Several small devices have to be fixed to a carrier frame of 130 mm square tube, wall 6 mm, outer corners 12 mm. One common seat should serve all of them.

- A plastic stop, 65 mm across, on an M12 stud. The work pushes it sideways with 500 N, 218 mm from the seat.
- A limit switch with an M12 stud 11 mm long.
- A rubber bumper with an M12 stud 10 mm long.
- A steel post, 40 mm across, that carries an air cylinder's pivot and is welded in place.

The switch and the bumper sit off the tube's middle, their axes only 42 mm from its edge. The tube can't be reached from inside. That makes four seats per machine, 24 a year.

Six millimetres of tube wall give an M12 thread only half a diameter, and no nut can be put behind it. A welded pad 12 mm thick gives a full diameter, and it takes the 10 and 11 mm studs whole.

The size follows from the two devices near the edge. Their axes are 42 mm from it, and the corner takes 12 mm, so 30 mm of flat remains. A 60 mm square pad uses exactly that.

It is also wide enough for the stop. A push of 500 N at 218 mm is 109 N m. The stop tips about the pad's edge, 30 mm from the stud, which pulls 3.6 kN in the stud, or 43 MPa.

The post is simply welded on top. S235 suits both welds. The pad is cut from plate with 5 mm corners, and its central M12 hole is tapped once it is on the frame.

The model, in FreeCAD:

```python
"""Stud pad."""

import FreeCAD as App
import Part
from FreeCAD import Vector

PAD_T, PLATE_R = 12, 5  # pads are tapped after welding; the holes run on through the tube under them, where they are left out
STUD_PAD = (60, 60, PAD_T)


def holes(piece, points, d):
    for x, y in points:
        piece = piece.cut(Part.makeCylinder(d / 2, piece.BoundBox.ZLength + 2, Vector(x, y, -1)))
    return piece


def slab(size, radius):
    box = Part.makeBox(size[0], size[1], size[2], Vector(-size[0] / 2, -size[1] / 2, 0))
    corners = [e for e in box.Edges if e.BoundBox.ZLength > size[2] / 2]
    return box.makeFillet(radius, corners)


def flat(size, *patterns):
    """A rectangular plate on z = 0; each pattern is (points, diameter)."""
    piece = slab(size, PLATE_R)
    for points, d in patterns:
        piece = holes(piece, points, d)
    return piece


result = flat(STUD_PAD, ([(0, 0)], 12))
Part.show(result)
```
